A robot's hollow steel column has two round hand holes in its flat back, 90 mm in diameter and 100 mm apart, one above the other. Fitters use them for cables and switches, and in service they must be closed against dust and fingers. Measured from the midpoint between the holes, four M5 threads lie at ±67.5 mm across and ±107.5 mm up. Ribs leave 180 mm of width, and there is 146 mm free above the midpoint and 168 mm below. Nothing loads the part but a hand leaning on it; 150 are needed a year.

One plate over both holes is quicker to remove than two, and the four threads already surround the pair. It measures 160 × 240 mm, so it overlaps the openings by 35 mm at the sides and 25 mm at the ends, and stays 10 mm clear of each rib.

Flat S235 sheet, 2 mm thick, is stiff enough for a hand and needs no folded rim, because it lies on the column's flat face. Laser cutting makes the outline and the four 5.5 mm holes in one pass. The corners are rounded to 5 mm so that they don't catch a sleeve. Powder coating protects it in the hall. There is no gasket: the face contact keeps out settling dust, not water.

The part in build123d (millimetres):

```python
"""Hatch cover."""

from build123d import *

CLEAR = {3: 3.4, 4: 4.5, 5: 5.5, 6: 6.6, 8: 9, 10: 11, 12: 13.5, 16: 18}  # clearance holes: ISO 273, medium, except M16, which has 17.5 there


def corners(dx, dy, x=0, y=0):
    return [(x + i * dx / 2, y + j * dy / 2) for i in (-1, 1) for j in (-1, 1)]


HATCH = (160, 240, 2)
HATCH_SCREWS = corners(135, 215)


def pierce(d, spots):
    """Round holes in the sketch that is being drawn."""
    with Locations(*spots):
        Circle(d / 2, mode=Mode.SUBTRACT)


size = HATCH
screws = HATCH_SCREWS

with BuildPart() as cover:
    with BuildSketch():
        RectangleRounded(*size[:2], 5)
        pierce(CLEAR[5], screws)
    extrude(amount=size[2])

result = cover.part
```
